- Closes two O-ring grooves in a valve cartridge, guides a sliding sleeve and seats its spring. Datum: the flat top of the plastic guide it lies on.
- Guide: O-ring seats, open upward, at 20 to 24.3 mm and 36 to 40 mm diameter. Between them a groove, 28.3 to 32 mm in diameter at the top, 3.3 mm deep, sides sloping 2°, to centre on.
- Housing: 40 mm bore, stepping inward 1.8 mm above datum.
- Sleeve: 20 mm, hard anodised, moving 3.2 mm with little grease. Guide it as high up as possible.
- Spring: 24 mm inside, 27.4 mm outside, up to 47 N; about 13 mm long when its upper seat is at 14.4 mm. That seat comes down to 11.2 mm.
- -40 to +80 °C, where the sleeve may never bind. 100,000 a year.

Acetal slides well on an anodised surface with little grease, and one injection moulding combines washer, bearing and spring seat.

The bush rises to 10.2 mm, 1 mm under the spring's upper seat at its lowest. Its bore is 20.3 mm at the top: 0.15 mm a side, because acetal shrinks toward the sleeve in the cold. Its 1.5 mm wall also centres the spring from inside.

The plate is 1.2 mm thick under the spring and 1.6 mm at the rim, which fits under the housing's step with 0.2 mm to spare. At 39.4 mm across it covers the outer O-ring to beyond its middle. A tongue, 2.5 mm deep with 0.1 mm of play a side, drops into the guide's groove and centres the part.

The mould is gated on a flat, 0.6 mm deep in the rim, so the gate's vestige stays inside the rim's circle and can't scrape the housing's bore.

The part in FreeCAD (millimetres):

```python
"""Guide washer. Its tongue centres it on the guide; its bush is the sleeve's upper bearing, and centres the spring"""

import math
import FreeCAD as App
import Part
from FreeCAD import Vector

DRAFT, CORE_DRAFT, RIB_DRAFT = 1, 2, 0.6
GROOVE_ROUND = 0.4
SLEEVE_R = 10
GUIDE_PLAY = 0.1
GUIDE_WALL = 2
OUTER_SEAT_R = 18
INNER_SEAT_R = 12.15
BUSH_PLAY = 0.15
WASHER_R, WASHER_T, WASHER_RIM_T, BUSH_T, BUSH_H, TONGUE_H = 19.7, 1.2, 1.6, 1.5, 9, 2.5
GATE_FLAT = WASHER_R - 0.6  # from the axis to the flat on the washer's rim
VALVE_SPRING = dict(outer=27.4)


def lean(length, angle=DRAFT):
    return length * math.tan(math.radians(angle))


def guide_groove(depth, play=0):
    """The ring-shaped groove between the guide's seal seats, from its top edge: inner side down, outer side up"""
    inner, outer = INNER_SEAT_R + GUIDE_WALL + play, OUTER_SEAT_R - GUIDE_WALL - play
    slope = lean(depth, CORE_DRAFT)
    return (inner, 0), (inner + slope, -depth), (outer - slope, -depth), (outer, 0)


bore, top = SLEEVE_R + BUSH_PLAY, WASHER_T + BUSH_H
slope = lean(top, RIB_DRAFT)
root, seat = (bore + BUSH_T + slope, WASHER_T), VALVE_SPRING["outer"] / 2 + 0.4
section = [
    (bore + slope, 0), *guide_groove(TONGUE_H, GUIDE_PLAY), (WASHER_R, 0), (WASHER_R - lean(WASHER_RIM_T), WASHER_RIM_T),
    (seat + 0.4, WASHER_RIM_T), (seat, WASHER_T), root, (bore + BUSH_T, top), (bore, top), (bore + slope, 0),
]
profile = Part.Face(Part.makePolygon([Vector(x, 0, z) for x, z in section]))
washer = profile.revolve(Vector(0, 0, 0), Vector(0, 0, 1), 360)

# the bush's root and its two top corners
bush_edges = [
    e for e in washer.Edges
    if isinstance(e.Curve, Part.Circle) and e.Curve.Center.z > WASHER_T / 2 and e.Curve.Radius < root[0] + 1
]
washer = washer.makeFillet(GROOVE_ROUND, bush_edges)

# the flat keeps the gate's vestige inside the rim's circle, clear of the body's bore
flat_side = [
    (GATE_FLAT, 0), (GATE_FLAT + WASHER_R, 0), (GATE_FLAT + WASHER_R, WASHER_RIM_T),
    (GATE_FLAT - lean(WASHER_RIM_T), WASHER_RIM_T), (GATE_FLAT, 0),
]
flat = Part.Face(Part.makePolygon([Vector(-WASHER_R / 2, y, z) for y, z in flat_side])).extrude(Vector(WASHER_R, 0, 0))

result = washer.cut(flat)
Part.show(result)
```
